This shaft turns one steering flap of an underwater vehicle from a yoke inside the tail. Distances count outward from the vehicle's axis.

- Yoke: a 4 mm square hole from 18.8 to 26 mm, with a 6 mm countersunk mouth outside
- Inside the yoke another pin ends at 17.8 mm
- Seal and bearing between 27 and 41 mm: a 5 mm O-ring and a plastic bush of about 5.02 mm bore
- Flap with a 5.2 mm hole out to 91 mm, fixed by a 2 mm cross pin at 52 mm
- Fin tip with a 5.2 mm bearing hole from 91.5 to 110 mm
- Torque: 1 N m if the flap jams
- It goes in blind from outside, and must come out the same way after years in salt water, with the fin in place

Four are needed a year.

Everything passes the fin's tip, so the shaft is one straight bar of 4.95 mm with nothing wider on it. It is 91.2 mm long and ends 0.2 mm inside the tip. Stainless 316 suits the salt, and the surface is ground where the O-ring runs.

The inner 7 mm is a 3.95 mm square, which takes the torque without a screw that nobody could reach. At 1 N m it carries about 80 MPa. The square starts at 18.6 mm, clear of the pin inside, and its shoulder begins 0.4 mm inside the yoke's face. A 1.3 mm chamfer makes a point that finds the countersunk mouth without being seen.

On its way in the shoulder passes the O-ring, and a sharp step there, up to 0.5 mm high, could cut it. So each flat of the square runs out in a ramp of 20 degrees. It is 1.4 mm long, and ends just before the seal and bearing begin at 27 mm. The ramps and the square's edges are polished smooth.

The 2 mm hole at 52 mm locks shaft and flap together. For removal, the outer end has an M3 thread 6 mm deep. With the cross pin driven out, a screw there pulls the shaft.

The part in CadQuery (millimetres):

```python
"""Elevator shaft."""

import cadquery as cq

FIN_SPAN = 110
FLAP_PIN_AT, FLAP_PIN = 52, 2
FLAP_SHAFT_D, SQUARE, SQUARE_L, PLAY = 5, 4, 7, 0.05
SHAFT_POINT = 1.3
SHOULDER_SUNK = 0.4
SHOULDER_RAMP = 20  # degrees; polished with the square's edges, so that the O-ring passes unharmed
PULLER, PULLER_DEPTH = 3, 6  # with its pin driven out, a screw in its outer end draws a shaft through the fin's tip
ELEVATOR_YOKE_OUT = 26
PITCH = {2.5: 0.45, 3: 0.5, 4: 0.7, 6: 1, 8: 1.25}


def tapped(body, m, depth):
    """Blind threads in the top, with the core drilled two pitches further."""
    body = body.faces(">Z").workplane().hole(m, depth)
    return body.faces(">Z").workplane().hole(round(m - PITCH[m] + 0.01, 1), depth + 2 * PITCH[m])


yoke = ELEVATOR_YOKE_OUT

d, top, inner_end = FLAP_SHAFT_D - PLAY, FIN_SPAN - 0.2, yoke - SHOULDER_SUNK - SQUARE_L
shaft = (
    cq.Workplane("XY", origin=(0, 0, inner_end))
    .circle(d / 2)
    .extrude(top - inner_end)
    .faces(">Z")
    .chamfer(0.4)
    .faces("<Z")
    .chamfer(SHAFT_POINT)
)
shaft = shaft.cut(
    cq.Workplane("XY", origin=(0, 0, inner_end))
    .circle(d)
    .rect(SQUARE - PLAY, SQUARE - PLAY)
    .extrude(SQUARE_L)
)

# each flat runs out in a ramp
ramp = (
    cq.Workplane("XY")
    .box(d, d, d, centered=(False, True, False))
    .rotate((0, 0, 0), (0, 1, 0), SHOULDER_RAMP)
    .translate(((SQUARE - PLAY) / 2, 0, inner_end + SQUARE_L))
)
for a in (0, 90, 180, 270):
    shaft = shaft.cut(ramp.rotate((0, 0, 0), (0, 0, 1), a))

shaft = shaft.cut(
    cq.Workplane("XZ", origin=(0, 0, FLAP_PIN_AT)).circle(FLAP_PIN / 2).extrude(d, both=True)
)
shaft = tapped(shaft, PULLER, PULLER_DEPTH)

result = shaft
```
